This piece holds motor, rear bearing and brake behind a robot joint's reducer, as one removable unit. z runs rearward from the reducer flange's rear face.

- Reducer: body 90 mm across, to z 27.5. Flange 110 mm; on a 102 mm circle are twelve M4 through screws from 0°, four M3 screws at 45°, 135°, 225° and 315°, and a 4 mm pin at 165°.
- Joint housing: a 6 mm flange bored 94 mm, front face at z 5. The unit enters through it. The M4 screws clamp all three; 150 N m passes in work, and up to 230 N m when the brake stops a falling arm.
- Stator: 85 mm across, z 36.5 to 59.5, glued; windings 80.6 mm across, to z 65.
- Bearing: outer ring 65 × 7 mm, from z 67, free to slide.
- Brake: face at z 74, 70 mm recess 1.7 mm deep, M3 screws at 38 mm radius (90°, 210°, 330°).
- Motor plug, 12 × 6.2 mm, leaves rearward at 150°, 38.5 mm radius.
- 9,000 a year.

Everything here is round and on one axis, so a cup can centre it all. At 9,000 a year I die-cast it in A380 and turn the fits together.

The 5 mm flange is clamped between reducer and joint housing. The brake stopping a falling arm asks the most of it: 230 / 0.051 / 12 = 376 N of friction at each M4. Tightened to 4 kN, each gives 600 N at a friction of 0.15. A 93.97 mm pilot centres the cup in the housing; behind it the outside drops to 93.2 mm, so it slides in freely.

Inside, 90.03 mm takes the reducer and 85.05 mm the stator with its glue. A step to 83 mm stops the stator and still clears the windings. The 7 mm end wall is bored 65.03 mm, so the bearing's ring can slide, and gives the brake's M3 screws their thread. A spigot 1.5 mm high centres the brake.

The plug leaves through a 16 × 7 mm window, which runs on 4.5 mm down the inside to clear its latch.

The part in build123d (millimetres):

```python
"""Large motor housing. Cup that carries stator, rear bearing and brake. It centres the reducer and is screwed to it; one pin clocks it to that and to the joint's housing. Here z = 0 is the joint housing's front face; the brief's z = 0, the reducer flange's rear face, lies at z = 22.5 (s.seat)."""

import math
from collections import namedtuple
from build123d import *

LEAD = 0.5  # lead-in chamfer
PLAY = 0.03  # of a pilot in its seat, on the diameter
SEAT_BOND = 0.05
BEARING_PLAY = 0.03  # of the rear bearing's outer ring, which slides in the motor housing
TIGHT = 0.02
CLEARANCE = {2: 2.4, 2.5: 2.9, 3: 3.4, 4: 4.5, 8: 9}
SEAL_SUNK, SEAL_LIP, SEAL_TRACK = 0.3, 1, 1.4  # a seal behind the housing's face, its lip behind its own, and the hub's track beyond the lip
CAN_SCREWS = 4  # hold the motor housing on the reducer, between the flange's screws
BRAKE_PILOT = 1.5  # height of the motor housing's spigot that centres the brake
BRAKE_ANGLES = (90, 210, 330)
MOTOR_LEAD = 150
STANDOFF_L = 8
RING_TRAVEL = 0.5
HEAT_T = 2
PAD_GAP = 1
BOARD_T = 1.6
LATCH_TAB = 4
Power = namedtuple("Power", "length width height out pitch hole")
LATCH_RELIEF = LATCH_TAB + LEAD  # the way for the motor's plug runs on so far past the end wall, for its latch


class Joint:
    """Sizes of one joint. z runs from the housing's front face to the cap, x toward the side port."""

    def __init_subclass__(s):
        s.name = s.__name__
        s.rim = s.port_z + s.rim_over  # rear face of the housing
        s.top = s.port_z + s.cap_over  # top of the cap
        s.seat = s.out_z + s.out_height  # the reducer's flange bears here
        s.track = SEAL_SUNK + SEAL_LIP + SEAL_TRACK  # the hub's lead-in begins here
        s.web = s.seat + s.can_flange  # front of the housing's inner flange
        s.web_end = s.web + s.web_t
        s.input_end = s.seat + s.input_depth
        s.rotor_z = s.input_end + s.rotor_step
        s.stack_z = s.rotor_z + 2  # the magnets stand 2 mm out at each end
        s.wall_z = s.stack_z + s.stack + s.winding + 2  # inside of the motor housing's end wall
        s.brake_z = s.wall_z + s.end_wall
        s.bearing_z = s.brake_z - s.bearing[2] - (s.end_wall - s.bearing[2]) / 2
        s.brake_top = s.brake_z + s.brake_l
        s.ring_z = s.brake_top + 1
        s.board_z = s.brake_top + STANDOFF_L
        s.tube_bearing_z = s.ring_z - RING_TRAVEL - 1 - s.tube_bearing[2]
        s.board_top = s.board_z + BOARD_T
        s.heat_z = s.board_z - PAD_GAP - HEAT_T
        s.brake_lead_r = s.brake_d / 2 - 1.5
        s.cap_seat = s.rim + s.gasket_h + 1  # under the cap screws' heads
        s.spring_z = s.bearing_z + s.bearing[2]
        s.row = [s.wire_pitch * (1.5 - n) for n in range(4)]  # the harness's four cables lie side by side
        s.radial_angles = [(k + 0.5) * 360 / s.radial_n for k in range(s.radial_n)]


class Large(Joint):
    """J1, J2 and J3."""

    d, wall, blend = 117, 2.8, 5  # barrel
    port_d, port_z, port_x = 112, 69, 71  # side port: diameter, axis from the front, face from the axis
    rim_over, cap_over = 61, 80  # rim and cap above the port's axis
    cap_edge, cap_wall, gasket_h = 8, 2.5, 3.5
    cap_m, cap_r, cap_screw, cap_bore, boss_r = 3, 53.5, 12, 6.2, 3.1
    land_d, land_l, spigot_d = 111.4, 12, 100  # under the band
    radial_n, radial_m, radial_l, radial_z, radial_spot = 16, 4, 10, 7, (8, 2.2)  # screws round a port, so far from its face, and their flat seats
    pin_d, pin_l = 4, 10  # clocks a spigot in its port
    can_pin, can_pin_l, can_pin_out = 165, 16, 4  # the pin that clocks reducer, motor housing and housing: angle, length, and depth in the last
    can_m, can_screw, can_spot = 3, 10, (6, 3.5)  # the screws that join reducer and motor housing, and their seats
    seal, seal_lead = (100, 112, 5), 5.5  # the hub's end is so much under the seal's track (ISO 6194-1)
    front_bore, web_t = 110.6, 6
    flange_d, flange_t, flange_pcd, flange_n, flange_m, flange_screw = 110, 9, 102, 12, 4, 20  # reducer
    body_d, body_depth, out_z, out_height = 90, 27.5, 1.5, 21
    out_d, out_pcd, out_n, out_m, out_screw = 76, 60, 16, 4, 12
    hollow, through_d, input_d, input_pcd, input_depth = 29, 35, 42, 35, 33.5
    can_flange, can_d, end_wall, brake_pilot = 5, 94, 7, 70  # motor housing
    stator_d, stator_bore, stator_rim, stack, winding, rotor_bore = 85, 63, 2.2, 23, 5.5, 52  # motor
    rotor_step, shaft_collar, shaft_web, shaft_bore, shaft_mouth = 1, 56, 4, 41, 43  # rotor shaft
    input_m, input_screw, input_pilot = 3, 8, 5
    bearing, tube_bearing = (50, 65, 7), (25, 42, 9)  # 6810 on the rotor shaft, 6905 in it
    tube_bearing_tight = 0.02  # the middle of its seat's band lies so far under the ring's size
    spring, spring_free, spring_force = (64.6, 58.4, 0.7), 3.4, 60  # wave washer behind the 6810; newtons as fitted
    brake_d, brake_l, brake_bore, brake_flats = 88, 18, 48, 46
    brake_m, brake_r, brake_screw, standoff_r = 3, 38, 25, 39
    hub_web, hub_pocket = 6.5, 70
    tube_d, tube_bore, tube_head, tube_pilot = 27, 22, 36, 12  # cable tube
    liner_bore, coil_r, coil_turns, coil_lead = 21, 8, 5, 20  # the harness's coil in that tube, and the length in which it opens out
    wire_d, wire_pitch, slot, power_reach = 2, 2.4, (14, 10), 19  # its cables, a grommet's slot, and from the axis to its power plug
    motor_ring, output_ring = 60, 39  # encoders
    board_d, heat_ribs = 94, (195, 255)
    lead_d, lead_r, lead_window, way_r = 2, 38.5, (16, 7), 51.3  # motor lead, where it rises, its plug's way through the end wall; the harness's way beside the motor
    power, phases = Power(13, 12.5, 6, 9, 5.7, 2.1), Power(13, 13.5, 6, 9, 3.5, 1.8)  # Mega-Fit and Micro-Fit Plus class, one row
    grams = dict(case=1400, output=420, input=115, stack=330, windings=140, rotor=180, bearing=52, tube_bearing=42, brake=430, disc=45, seal=16, motor_ring=34, output_ring=21, spring=3.3, liner=9, connector=2)
    reducer = "strain wave reducer, high-torque hollow unit 25 with crossed roller bearing, 100 to 1, 87 N m, bore 29"
    motor = "frameless torque motor 85 x 23, bore 52, 2.4 N m, 48 V, 3000 rpm"
    # The brake holds 200 N m at the joint: more than the controller's limit, less than the reducer's peak. Closing on a
    # falling arm with 5 kg, it loads the gear with 175 N m, and with 230 if the gear's own drag is counted.
    brake = "spring-applied hollow brake 2 N m, 48 V 7 W, 88 x 18"
    power_rating, phase_rating = "20 A lasting and 40 A at peak", "12 A lasting and 20 A at peak"
    # N m. Stretched level with 5 kg, J2 holds 113: over the reducer's rating for 10,000 hours at 2,000 rpm, but under
    # the 140 that it bears on average, the 204 at peak and the 369 in an emergency stop. The controller limits the joint to 150.
    rated, peak = 87, 150


def polar(r, angle, z=0):
    return (r * math.cos(math.radians(angle)), r * math.sin(math.radians(angle)), z)


def circle_of(pcd, n, start=0):
    return [polar(pcd / 2, start + k * 360 / n)[:2] for k in range(n)]


def section(points):
    """Half a section for revolving about z. A point is (r, z), or (r, z, radius) for a rounded corner."""
    with BuildSketch(Plane.XZ) as sketch:
        Polygon(*[p[:2] for p in points], align=None)
        for r, z, radius in [p for p in points if len(p) == 3]:
            fillet(sketch.vertices().sort_by_distance((r, z, 0))[0], radius)
    return sketch.sketch


def flange_holes(s):
    return circle_of(s.flange_pcd, s.flange_n, 180 / s.flange_n if s.flange_n % 8 == 0 else 0)


def can_pin_spot(s):
    return polar(s.flange_pcd / 2, s.can_pin)[:2]


def can_screw_spots(s):
    return circle_of(s.flange_pcd, CAN_SCREWS, 45)


def motor_housing_outline(s):
    """Outside from the front to the rear, and inside from the front to the rear."""
    flange, pilot, seat, stator, rim, bearing = s.flange_d / 2, (s.can_d - PLAY) / 2, (s.body_d + PLAY) / 2, (s.stator_d + SEAT_BOND) / 2, s.stator_d / 2 - 1, (s.bearing[1] + BEARING_PLAY) / 2
    step, stack_end, spigot, end = s.seat + s.body_depth + 1, s.stack_z + s.stack, (s.brake_pilot - PLAY) / 2, s.brake_z + BRAKE_PILOT
    outside = [(flange, s.seat), (flange, s.web), (pilot, s.web), (pilot, s.web_end), (pilot - 0.4, s.web_end + 1), (pilot - 0.4, s.brake_z - LEAD), (pilot - 0.4 - LEAD, s.brake_z),
               (spigot, s.brake_z), (spigot, end - 0.3), (spigot - 0.3, end)]
    inside = [(seat + LEAD, s.seat), (seat, s.seat + LEAD), (seat, step), (stator, step + 2), (stator, stack_end), (rim, stack_end), (rim, s.wall_z), (bearing, s.wall_z),
              (bearing, end - 0.3), (bearing + 0.3, end)]
    return outside, inside


s = Large

outside, inside = motor_housing_outline(s)
with BuildPart() as can:
    revolve(section(outside + inside[::-1]), Axis.Z)
    with Locations(*[(x, y, s.web) for x, y in flange_holes(s)]):
        Hole(CLEARANCE[s.flange_m] / 2, s.can_flange)
    with Locations((*can_pin_spot(s), s.web)):
        Hole((s.pin_d - TIGHT) / 2, s.can_flange)
    with Locations(*[(x, y, s.web) for x, y in can_screw_spots(s)]):
        Hole(s.can_m / 2, s.can_flange)
    with Locations(*[polar(s.brake_r, a, s.brake_z) for a in BRAKE_ANGLES]):
        Hole(s.brake_m / 2, s.end_wall)
    with BuildSketch(Plane.XY.offset(s.brake_z)):  # the motor's plug passes here
        with PolarLocations(s.lead_r, 1, MOTOR_LEAD):
            SlotOverall(*s.lead_window, rotation=90)
    extrude(amount=-s.end_wall - LATCH_RELIEF, mode=Mode.SUBTRACT)

result = can.part
```
